Two bearers carry the foam-cored nose deck of a single-seat aircraft out ahead of its frame. Please design the bearer; both are the same, so 20 a year.

Take the front fixing as datum. There, and 188 mm behind it, the bearer sits on a 28 mm boss tapped M8, and the screws must go in from above. The deck's core reaches from 530 mm ahead of the datum to about 125 mm behind it. There the bearer lies in a slot cut to suit, between two plastic skins 25.1 mm apart to which it is bonded. A footwell leaves 225 mm behind the datum.

Someone will step on the nose: 800 N, 400 mm ahead of the datum, at worst right over one bearer. Expect splashes.

A cantilever that fills a 25 mm core and has to be screwed from above suits a rectangular tube: 40 x 25 x 2 mm, 6061-T6, sawn to 705 mm. It runs 490 mm ahead of the front screw, so it passes well under the foot, and 215 mm behind it.

At each fixing the lower wall has a 9 mm hole and the upper wall a 14 mm one. The screw's head drops through the upper hole and clamps the lower wall only, so tightening cannot crush the tube.

The front holes are the weak section. 800 × 400 = 320 N m on about 1,310 mm³ gives some 245 MPa, which is at the alloy's yield if the tube works alone. The bonded core and skins have to take a share, and a step test must prove it. The faces that are bonded stay unpainted.

The part in FreeCAD (millimetres):

```python
"""Deck bearer. y runs aft from its front end, so the front fixing, the datum, is at y = 490; z = 0 is at half its height."""

import FreeCAD as App
import Part
from FreeCAD import Vector

M8_HOLE = 9
RAIL_W, TUBE_WALL = 40, 2
TUBE_CORNER = 1.5  # outer corner radius of rectangular tube, in walls
BEARER_H, BEARER_FROM, BEARER_TO, POSTS, ACCESS_HOLE = 25, -1390, -685, (-900, -712), 14


def rounded_bar(width, height, radius, length):
    """Solid bar along y from 0, with its long edges rounded."""
    bar = Part.makeBox(width, length, height, Vector(-width / 2, 0, -height / 2))
    long_edges = [e for e in bar.Edges if abs(e.CenterOfMass.y - length / 2) < 1e-6]
    return bar.makeFillet(radius, long_edges)


def box_tube(width, height, wall, length, holes=()):
    """Rectangular tube along y from 0. holes: (y, diameter, 1 for the top wall or -1 for the bottom wall)."""
    outer = rounded_bar(width, height, TUBE_CORNER * wall, length)
    inner = rounded_bar(width - 2 * wall, height - 2 * wall, (TUBE_CORNER - 1) * wall, length)
    tube = outer.cut(inner)
    for y, diameter, face in holes:
        tube = tube.cut(Part.makeCylinder(diameter / 2, 3 * wall, Vector(0, y, face * height / 2 - 1.5 * wall)))
    return tube


BEARER_HOLES = [(y - BEARER_FROM, diameter, face) for y in POSTS for diameter, face in ((ACCESS_HOLE, 1), (M8_HOLE, -1))]  # the screws bear on the lower wall

result = box_tube(RAIL_W, BEARER_H, TUBE_WALL, BEARER_TO - BEARER_FROM, BEARER_HOLES)
Part.show(result)
```
